- An adjustable end stop for an air piston, set from outside while it seals the chamber at 6 bar
- Distances inward from the cap's outer face, mm: M10 thread 0 to 11.2; bore of 24 from 11.2; a circlip's back face at 18, with 17 clear through its lugs
- Striking face at 22.9 in the middle setting, with 1 mm of adjustment each way that neither end may exceed
- Outside: a 2 mm washer and a 5 mm lock nut
- A damper rod 6 across strikes 2 mm off the screw's axis, with 2,250 N on average over its stroke; the damper's steel body then lands on the same face
- Up to 20 strikes a minute
- Needed: 1,200 a year

A head 4.8 thick in the 6.8 mm between floor and circlip gives exactly the 1 mm each way. It also carries the O-ring, 21.5 × 1.5, so the thread stays outside the pressure. The groove squeezes the ring by 0.25 of 1.5 mm.

The nose is 15 across. It passes the circlip's lugs, and the offset rod still lands wholly on it.

The weakest section is the 7.8 mm thread relief. Compression is 2,250 / 47.8 = 47 MPa. If the bore gave no support, the 2 mm offset would add 4,500 / 46.6 = 97 MPa of bending. 42CrMo4 carries this easily, and the striking face is induction hardened against the blows.

The screw is turned from bar, 33.5 long. About 10.6 mm stands out of the cap for washer and nut, with a 5 mm hexagon socket in its end.

The part in OpenSCAD (millimetres):

```openscad
// Stop screw, along z from its striking face outward; in the middle setting the cap's outer face is at z = 22.9.

$fn = 96;
eps = 0.01;

M10 = [10, 1.5, 8.5];
DRILL_ANGLE = 118;
EDGE = 0.3;  // broken edges
LEAD_IN = 0.5;  // chamfers where a part goes in
LENGTH = 174;
JOINT = 0.45;
SPIGOT_L = 6;
MODULE = 1.5;
TEETH = 20;
SWING = 180;
PITCH_R = MODULE * TEETH / 2;
FEED = PITCH_R * PI / 180;  // piston travel a degree
STROKE = FEED * SWING;
PISTON_L = 112;
STOP_L = 33.5;
STOP_TRAVEL = 1;  // each way: 3.8 degrees at the flange, for a rated trim of 3
STOP_NOSE_D = 15;
STOP_HEAD_D = 24;
STOP_HEAD_T = 4.8;
STOP_PLAY = 0.1;
STOP_SEAL = [21.5, 1.5];
STOP_SEAL_BACK = 2.6;  // behind the head's shoulder
STOP_GROOVE_W = 2;
STOP_RELIEF_D = 7.8;
STOP_RELIEF_W = 2.5;
STOP_KEY = 5;
STOP_KEY_DEPTH = 4;
STOP_PILOT = [5.1, 5.5];
KEEPER_EDGE = 1.8;
CLIP_T = 1.2;
KEEPER_DEPTH = KEEPER_EDGE + CLIP_T;
STOP_NOSE_L = (LENGTH - STROKE - PISTON_L) / 2 + JOINT - SPIGOT_L + KEEPER_DEPTH + STOP_TRAVEL;
STOP_SEAL_AT = STOP_NOSE_L + STOP_SEAL_BACK;
STOP_BACK = STOP_NOSE_L + STOP_HEAD_T;

function drill_point(d) = d / 2 / tan(DRILL_ANGLE / 2);

function stop_outline() =
    let (
        nose = STOP_NOSE_D / 2,
        head = (STOP_HEAD_D - STOP_PLAY) / 2,
        relief = STOP_RELIEF_D / 2,
        r = M10[0] / 2
    )
    [
        [nose - LEAD_IN, 0], [nose, LEAD_IN], [nose, STOP_NOSE_L - LEAD_IN],
        [nose + LEAD_IN, STOP_NOSE_L], [head, STOP_NOSE_L],
        [head, STOP_BACK - EDGE], [head - EDGE, STOP_BACK], [relief, STOP_BACK],
        [relief, STOP_BACK + STOP_RELIEF_W], [r, STOP_BACK + STOP_RELIEF_W],
        [r, STOP_L - 1], [r - 1, STOP_L],
    ];

// Drill with its tip, down from z = 0.
module drilled(d, depth) {
    turned([[0, -depth - drill_point(d)], [d / 2, -depth], [d / 2, eps], [0, eps]]);
}

// Revolves [r, z] points about z.
module turned(points) {
    rotate_extrude() polygon(points);
}

module groove(inner_d, outer_d, z, width) {
    translate([0, 0, z]) make_ring(inner_d, outer_d, width);
}

module make_ring(inner_d, outer_d, thickness) {
    linear_extrude(thickness)
        difference() {
            circle(d = outer_d);
            circle(d = inner_d);
        }
}

difference() {
    turned(concat([[0, 0]], stop_outline(), [[0, STOP_L]]));
    groove(STOP_SEAL[0], STOP_HEAD_D, STOP_SEAL_AT - STOP_GROOVE_W / 2, STOP_GROOVE_W);
    translate([0, 0, STOP_L]) drilled(STOP_PILOT[0], STOP_PILOT[1]);
    translate([0, 0, STOP_L - STOP_KEY_DEPTH])
        cylinder(r = STOP_KEY / 2 / cos(30), h = STOP_KEY_DEPTH + eps, $fn = 6);
}
```
